This hollow spindle turns a robot's wrist and carries everything below it. Origin on its axis, at the lower face of its bearing; z up.

- Bearing: crossed roller, 30 × 55 × 10; inner ring shoulder 37.
- Gear wheel: centred on the 30 mm diameter. Its rim clamps the inner ring from above, and its inner face lies at z 13. M3 screws on a 21.5 circle at 60, 120, 240 and 300°; 3 mm dowels at 0 and 180°.
- A fixed ring, open to 48, fills z 0 to −3.
- Wrist housing below: top face at z −15, 52 × 46, bore 40; M3 threads at (±14, ±19), 3 mm dowel at (21.5, 12).
- Inner shaft of 12, in a 28 × 8 bearing at z −15 to −7.
- Gauge pin of 3 at (0, 32), put in from below.
- Torque 21 N m; 200 N sideways at z −92. Accelerated at 10 g.
- 100 a year.

The spindle is turned from both ends and then drilled. Bending at the bearing's shoulder is only 200 × 92/2557 mm³ = 7 MPa, so aluminium serves. The small features decide the grade: each dowel passes 21,000/(2 × 10.75) = 977 N over 5 mm of depth, or 65 MPa, reversing all day. Hence 7075.

The 30 mm seat ends at z 12.8, 0.2 short of the wheel's face, so that the wheel clamps the bearing and not the spindle. A shoulder of 37 supports the inner ring.

The flange starts at z −4, 1 mm under the fixed ring, and is 11 thick. Its 76 diameter covers the housing's corners and reaches the gauge pin, which passes beside the housing. The housing's screw heads are sunk 4 deep, clear of the fixed ring.

Below, a pilot of 39.96 × 2.5 centres the housing, and a seat of 27.99 holds the inner shaft's bearing. The bore of 13 clears the shaft by 0.5.

The part in OpenSCAD (millimetres):

```openscad
// Wrist spindle. The origin here is on the axis, 30 above the bearing's lower face: z 0 of the brief is z -30 here.

$fn = 96;
eps = 0.01;

TILT_Z = -68;
M3_PITCH = 0.5;
M3_CLEAR = 3.4;
B6001_WIDTH = 8;
B6001_OUTER_SHOULDER = 24.5;
B6001_SEAT = 27.99;
// crossed rollers, sealed: bears a moment of 175 N m
CRB3010_BORE = 30;
CRB3010_WIDTH = 10;
CRB3010_INNER_SHOULDER = 37;
LEAD = 0.5;
SLIP = 0.04;
PRESS = 0.02;
END_FLOAT = 0.2;
CASE_FLOOR = -18;
CASE_LEDGE = 2;
RETAINER_T = 3;
RETAINER_CIRCLE = 64;
WHEEL_CIRCLE = 21.5;
SPINDLE_BORE = 13;
MITRE_BACK = 23;
SPINDLE_LOW = CASE_FLOOR - CASE_LEDGE - CRB3010_WIDTH;
FLANGE_D = 76;
FLANGE_TOP = SPINDLE_LOW - RETAINER_T - 1;
FLANGE_LOW = TILT_Z + MITRE_BACK;
HOUSING_BORE = 40;
HOUSING_SCREWS = [for (x = [-14, 14], y = [-19, 19]) [x, y]];
HOUSING_DOWEL = [21.5, 12];
SPINDLE_PILOT = 2.5;
WRIST_GAUGE = 3;

function toward(a, b, distance) = a + (b - a) / norm(b - a) * distance;
function rz(point) = [point[0], point[1]];

// Half section of a turned piece, clockwise: [r, z] or [r, z, chamfer]
function outline(points) = let (n = len(points)) [
    for (i = [0 : n - 1])
        let (p = points[i], before = points[(i + n - 1) % n], after = points[(i + 1) % n])
            each len(p) == 3
                ? [for (other = [before, after]) toward(rz(p), rz(other), p[2])]
                : [p]
];

module hole(d, depth) {
    translate([0, 0, -depth]) cylinder(d = d, h = depth + eps);
}

// A blind thread, with the core hole two pitches deeper.
module tapped(d, depth, pitch) {
    hole(d, depth);
    hole(d - pitch, depth + 2 * pitch);
}

WHEEL_SCREWS = [60, 120, 240, 300];
WHEEL_DOWELS = [0, 180];
ROTATE_GAUGE = [0, RETAINER_CIRCLE / 2];
RIM_L = CASE_LEDGE + 1;
ROTATE_WHEEL_Z = CASE_FLOOR - CASE_LEDGE + RIM_L;
SPINDLE_TOP = ROTATE_WHEEL_Z - END_FLOAT;
SCREW_SINK = 4;
FLANGE_T = FLANGE_TOP - FLANGE_LOW;
SPINDLE = [
    [SPINDLE_BORE / 2, SPINDLE_TOP],
    [CRB3010_BORE / 2, SPINDLE_TOP, 0.3],
    [CRB3010_BORE / 2, SPINDLE_LOW],
    [CRB3010_INNER_SHOULDER / 2, SPINDLE_LOW],
    [CRB3010_INNER_SHOULDER / 2, FLANGE_TOP],
    [FLANGE_D / 2, FLANGE_TOP, 1],
    [FLANGE_D / 2, FLANGE_LOW, 1],
    [(HOUSING_BORE - SLIP) / 2, FLANGE_LOW],
    [(HOUSING_BORE - SLIP) / 2, FLANGE_LOW - SPINDLE_PILOT, LEAD],
    [B6001_SEAT / 2, FLANGE_LOW - SPINDLE_PILOT, LEAD],
    [B6001_SEAT / 2, FLANGE_LOW + B6001_WIDTH],
    [B6001_OUTER_SHOULDER / 2, FLANGE_LOW + B6001_WIDTH],
    [B6001_OUTER_SHOULDER / 2, FLANGE_LOW + B6001_WIDTH + 1],
    [SPINDLE_BORE / 2, FLANGE_LOW + B6001_WIDTH + 1]
];

difference() {
    rotate_extrude($fn = 192) polygon(outline(SPINDLE));

    translate([0, 0, SPINDLE_TOP]) {
        for (angle = WHEEL_SCREWS)
            rotate(angle) translate([WHEEL_CIRCLE / 2, 0]) tapped(3, 8, M3_PITCH);
        for (angle = WHEEL_DOWELS)
            rotate(angle) translate([WHEEL_CIRCLE / 2, 0]) hole(3 - PRESS, 6);
    }

    translate([0, 0, FLANGE_TOP]) {
        for (place = HOUSING_SCREWS)
            translate(place) {
                hole(M3_CLEAR, FLANGE_T + eps);
                hole(6, SCREW_SINK);
            }
        translate(HOUSING_DOWEL) hole(3 - PRESS, FLANGE_T + eps);
        translate(ROTATE_GAUGE) hole(WRIST_GAUGE, FLANGE_T + eps);
    }
}
```
